Air enters a twin-piston rotary table through this end cover, which also carries the stops. It closes an 80 x 46 mm body that stands on a machine. From the body's centreline and base, the 25 mm bores lie at y ±19, z 22 and the 3 mm air passages at y ±32.5, z 37.5; each port feeds the bore and the passage on its own side. A moulded gasket, 2.5 mm thick and 75 x 35.7 mm overall, lies between. On each bore axis sits an M14 x 1.5 shock absorber that pushes outward with 612 N on average, while the other bore may hold 0.6 MPa. Customers connect G1/8 fittings at the end or M5 at the sides. M5 screws enter the body at y ±14, z 40.5 and y ±31, z 6, and 4 mm sensors slide in past the cover, into grooves centred at y ±37.7, z 14.5 and 29.5. We need 3,000 a year.

The cover is milled from 6061-T6 flat bar and anodised. At 15.5 mm thick it gives each absorber 13.6 mm of thread and leaves room for an 8.5 mm deep G1/8 thread.

The gasket lies in a recess 1.9 mm deep, so it is squeezed by 24% while the metal faces meet. Below the recess, a short channel 3 mm wide and 3 mm deep joins each port to its own bore. The gasket's bead bridges that channel, which does no harm because both sides hold the same air. A 3.5 mm hole links port and passage, and the M5 side port runs into it, so either connection feeds both.

The four screws at 1 N m clamp with about 4 x 1,000 N, against 612 N from an absorber, about 320 N from the pressurised bore and the gasket's squeeze. Notches 4.4 mm wide let the sensors in. The lower edge sits 0.3 mm above the base, so only the body bears on the machine.

The model, in CadQuery:

```python
"""Port cover.

x runs across the body from its centreline, y up from its base, z outward from its end face.
The places given above as y and z, and the names in _Y and _Z, are thus x and y here.
"""

from math import atan2, degrees, hypot
import cadquery as cq

PITCH = {2.5: 0.45, 3: 0.5, 4: 0.7, 5: 0.8, 6: 1, 8: 1.25, 12: 1.75}
WIDTH = 80
HEIGHT = 46
EDGE = 1
BORE_Y = 19
BORE_Z = 22
AIR, AIR_Y, AIR_Z = 3, 32.5, 37.5  # lengthwise air passages
GROOVE_Y = 37.7
GROOVE_ZS = (29.5, 14.5)
COVER_T, NOTCH_W = 15.5, 4.4
SET_BACK = 0.3  # above the base, so that only the body bears on the machine
COVER_HOLE = 5.3
COVER_BORE = 9.4
COVER_SINK = 5.5
COVER_SCREWS = [(side * y, z) for y, z in ((14, 40.5), (31, 6)) for side in (-1, 1)]
PORT_D, PORT_PITCH, PORT_THREAD, PORT_Y, PORT_Z = 9.73, 0.907, 8.5, 31.5, 37.5
SIDE_M, SIDE_FROM_FACE, SIDE_THREAD = 5, 10, 7  # M5 side port
STOP_M = 14
BORES = [(side * BORE_Y, BORE_Z) for side in (-1, 1)]
PASSAGES = [(side * AIR_Y, AIR_Z) for side in (-1, 1)]
PORTS = [(side * PORT_Y, PORT_Z) for side in (-1, 1)]
GASKET_SEAT = 1.9
GASKET_BEAD = 2.2
GASKET_BORE = 26
GASKET_LOBE = 10
GASKET_WAIST = 26
GASKET_FILLET = 3
GASKET_PLAY = 0.4  # leaves the beads room to spread
DUCT_DEPTH = 3
FEED_D = 3.5
LINKS = [[(y, z), (y / AIR_Y * 26, 29.5)] for y, z in PASSAGES]  # each port to its own bore


def core(d, pitch=None):
    """Tap drill of a thread."""
    return round(d - (pitch or PITCH[d]) - 0.001, 1)


def drill_depth(d, thread, pitch=None):
    """The drilled hole goes on past the thread, for the tap's lead."""
    return round(thread + 1.5 * (pitch or PITCH[d]) + 0.15, 1)


def tapped_hole(spots, d, thread, pitch=None):
    """Cutter for tapped holes going down from the points of a workplane."""
    threads = spots.circle(d / 2).extrude(-thread)
    drills = spots.circle(core(d, pitch) / 2).extrude(-drill_depth(d, thread, pitch))
    return threads.union(drills)


def duct(start, end, width, depth):
    """A round-ended bar from one point to another."""
    dx, dy = end[0] - start[0], end[1] - start[1]
    return (
        cq.Workplane("XY")
        .center((start[0] + end[0]) / 2, (start[1] + end[1]) / 2)
        .slot2D(hypot(dx, dy) + width, width, degrees(atan2(dy, dx)))
        .extrude(depth)
    )


def gasket(depth, grow=0):
    """A band round both bores, with a lobe round each air passage."""
    band = GASKET_BORE / 2 + GASKET_BEAD + grow
    body = cq.Workplane("XY").pushPoints(BORES).circle(band).extrude(depth)
    body = body.union(
        cq.Workplane("XY").center(0, BORE_Z).rect(2 * BORE_Y, GASKET_WAIST + 2 * grow).extrude(depth)
    )
    for bore, passage in zip(BORES, PASSAGES):
        body = body.union(duct(bore, passage, GASKET_LOBE + 2 * grow, depth))

    def hollow(edge):
        c = edge.Center()
        return hypot(abs(c.x) - BORE_Y, c.y - BORE_Z) < band + 1 and abs(c.y - BORE_Z) > 1

    return body.edges("|Z").filter(hollow).fillet(GASKET_FILLET - grow)


# Blank with switch notches
cover = (
    cq.Workplane("XY")
    .box(WIDTH, HEIGHT - SET_BACK, COVER_T, centered=(True, False, False))
    .translate((0, SET_BACK, 0))
    .edges("|Z and <Y")
    .chamfer(EDGE)
)
cover = cover.cut(
    cq.Workplane("XY")
    .pushPoints([(side * WIDTH / 2, z) for z in GROOVE_ZS for side in (-1, 1)])
    .slot2D(WIDTH - 2 * GROOVE_Y + NOTCH_W, NOTCH_W)
    .extrude(COVER_T)
)

# Screw holes and bores
cover = (
    cover.faces(">Z")
    .workplane(origin=(0, 0, COVER_T))
    .pushPoints(COVER_SCREWS)
    .cboreHole(COVER_HOLE, COVER_BORE, COVER_SINK)
)
cover = cover.faces(">Z").workplane(origin=(0, 0, COVER_T)).pushPoints(BORES).hole(STOP_M)

# Gasket recess and air channels
cover = cover.cut(gasket(GASKET_SEAT, GASKET_PLAY))
for start, end in LINKS:
    cover = cover.cut(duct(start, end, AIR, GASKET_SEAT + DUCT_DEPTH))
cover = cover.cut(
    cq.Workplane("XY").pushPoints(PASSAGES).circle(FEED_D / 2).extrude(COVER_T - PORT_THREAD)
)

# Ports
cover = cover.cut(
    tapped_hole(
        cq.Workplane("XY", origin=(0, 0, COVER_T)).pushPoints(PORTS), PORT_D, PORT_THREAD, PORT_PITCH
    )
)
for side in (1, -1):
    side_port = cq.Plane(
        origin=(side * WIDTH / 2, PORT_Z, COVER_T - SIDE_FROM_FACE), xDir=(0, 1, 0), normal=(side, 0, 0)
    )
    cover = cover.cut(tapped_hole(cq.Workplane(side_port), SIDE_M, SIDE_THREAD))

result = cover
```
